Two meshing gears in the elbow of a patrol robot's neck need a cover that keeps fingers out from the front and the open side; 100 a year. From the lower gear's centre, the upper one is 60 mm higher. Both are 63 mm across the tips and lie between 27.6 and 36.6 mm right of the neck's middle, with screw heads 1.7 mm high on their inner faces. The link cheeks beside them have their inner faces 36.6 mm right of the middle. Inside the upper link's cheek lies a 2 mm plate, its face 34.6 mm right of the middle, which swings past just outside the gear's tips; the points of its screws reach in to 30.1 mm, 46 mm from the upper gear's centre. The links swing between 11° and 72° from level, in front, and the near edges of their webs sweep arcs of 45 mm radius round the gear centres. The elbow's back is 3 mm aluminium sheet, its inner face 57 mm behind the centres. A prying finger may push sideways with 10 N. The place is open to rain.

The only fixed thing within reach is the elbow's back, so the guard hangs from there. It is aluminium, so the guard is 3 mm 5052, welded to it and coated with it.

One laser-cut blank with four bends is enough. A flat stem, 26 mm high, runs forward past the mesh, 6 mm from the gears' faces and so over 4 mm from their screw heads. Its rear flange lies on the elbow's back. At the front it widens to a T, and a flange 84 mm tall turns toward the gears, 6.5 mm ahead of their tips. Its upper and lower ends, 24 mm long, turn back by 32° round the gears. The room behind them is too narrow for a finger to reach the mesh, over 50 mm in.

That flange is 4 mm short of the link's cheek, and 2 mm short of the plate in the upper one. The outer faces of its middle and its ends all lie 41 mm from the nearer gear's centre, so the webs' edges pass them at 2 to 4 mm, too little for a finger. The points of the plate's screws clear them by over 1 mm. With a flat flange close to the tips, its face 34.5 mm ahead of the centres, the gap would close from 11 mm at 28° to under 4 mm at 60°, and crush a finger hooked over a web's edge when the neck rises. The ends reach past the edges' places at 72°, so that no edge leaves the guard and shears a finger on its way back. They also reach 5.5 mm behind the gears' foremost tips, so no gear passes them straight up or down: for the last 15 mm, the elbow and then the upper link must be put on along the slope of the ends, which slip in between gear and web.

Pushed sideways with 10 N at the front, the 98 mm stem bends with 1 N m, about 25 MPa at its root. It gives 0.8 mm at the front, and under 1.4 mm if the push is at the flange's upper or lower end and twists the stem too: less than the 2 mm to the upper link's plate. In 2 mm sheet the front would give 2.6 mm, and the plate's edge could catch the flange.

The model, in FreeCAD:

```python
"""Gear guard. Reaches from the elbow's back round the gears' mesh; the links' webs travel along its tall front for the whole of their swing.

Its origin is on the lower gear's axis, in the neck's middle; x runs to the left, y to the back and z up.
"""

import math
import FreeCAD as App
import Part
from FreeCAD import Vector

X = Vector(1, 0, 0)
Z = Vector(0, 0, 1)
SIDES = (-1, 1)
BEND_RADIUS = {2: 2, 3: 4, 4: 5}  # inside radius by sheet thickness
SKIN, PLATE = 2, 3
BUSH_FLANGE_T = 1
FORK_PLAY = 0.4  # on each side, between a bush's flange and a bent cheek
LEVEL_OFFSET = (38, 22)
NECK_HALF = 44
LINK_HALF = NECK_HALF - PLATE - BUSH_FLANGE_T - FORK_PLAY
GEAR_MODULE = 1.5
GEAR_TEETH = 40
GEAR_W = 9
ELBOW_SPAN = GEAR_MODULE * GEAR_TEETH  # the two links stay 26 apart with the neck right down (ISO 13854, finger)


def flat(*points):
    """A flat face through points in space."""
    return Part.Face(Part.makePolygon([*points, points[0]]))


REACH, TURN = 41, 32  # from the nearer gear's centre to the front's three faces, which the webs' edges pass at 2 to 4 mm; and the bend between them
HALF_TURN = math.radians(TURN / 2)
CORNER_R = REACH / math.cos(HALF_TURN)  # where those faces meet and end

back, front = LEVEL_OFFSET[0] + 22 - PLATE, -REACH
cheek, side = PLATE - LINK_HALF + SKIN + 2, PLATE - LINK_HALF + GEAR_W + 6 + PLATE
(low, high), (foot, top) = ([ELBOW_SPAN / 2 + s * half for s in SIDES]
                            for half in (13, ELBOW_SPAN / 2 + CORNER_R * math.sin(HALF_TURN)))

radius = BEND_RADIUS[PLATE] + PLATE  # outside radius of every bend
setback = radius * math.tan(HALF_TURN)  # from the front's sharp corners to where their bends begin
bend_x = side - radius
front_y, back_y = front + radius, back - radius
z0, z1 = foot + setback, top - setback

# The tee, flat between its two bends
outline = [(front_y, foot), (front + 12, foot), (front + 12, low), (back_y, low),
           (back_y, high), (front + 12, high), (front + 12, top), (front_y, top)]
tee = flat(*[Vector(side, y, z) for y, z in outline]).extrude(X * -PLATE)
for r, levels in ((2, (foot, top)), (4, (low, high))):
    tee = tee.makeFillet(r, [e for e in tee.Edges if abs(e.CenterOfMass.y - (front + 12)) < 0.01
                             and min(abs(e.CenterOfMass.z - z) for z in levels) < 0.01])

# The front flange and its bend
front_flange = Part.makeBox(bend_x - cheek, PLATE, z1 - z0, Vector(cheek, front, z0))
front_bend = flat(Vector(side, front_y, z0), Vector(side, front_y, z1),
                  Vector(side - PLATE, front_y, z1), Vector(side - PLATE, front_y, z0)).revolve(Vector(bend_x, front_y, 0), -Z, 90)

# The back flange and its bend
back_flange = Part.makeBox(bend_x - cheek, PLATE, high - low, Vector(cheek, back - PLATE, low))
back_flange = back_flange.makeFillet(2, [e for e in back_flange.Edges
                                         if abs(e.CenterOfMass.x - cheek) < 0.01 and abs(e.Length - PLATE) < 0.01])
back_bend = flat(Vector(side, back_y, low), Vector(side, back_y, high),
                 Vector(side - PLATE, back_y, high), Vector(side - PLATE, back_y, low)).revolve(Vector(bend_x, back_y, 0), Z, 90)

# The front's two ends, each drawn upright and turned about its bend's axis
length = 2 * CORNER_R * math.sin(HALF_TURN) - setback
ends = []
for s, z in zip(SIDES, (z0, z1)):
    pivot, axis, tip = Vector(0, front_y, z), X * -s, z + s * length
    end = Part.makeBox(side - cheek, PLATE, length, Vector(cheek, front, min(z, tip)))
    end = end.makeFillet(2, [e for e in end.Edges
                             if abs(e.CenterOfMass.z - tip) < 0.01 and abs(e.Length - PLATE) < 0.01])
    ends.append(end.rotated(pivot, axis, TURN))
    ends.append(flat(Vector(cheek, front, z), Vector(bend_x, front, z),
                     Vector(bend_x, front + PLATE, z), Vector(cheek, front + PLATE, z)).revolve(pivot, axis, TURN))

guard = tee.multiFuse([front_bend, front_flange, back_bend, back_flange, *ends]).removeSplitter()

result = guard
Part.show(result)
```
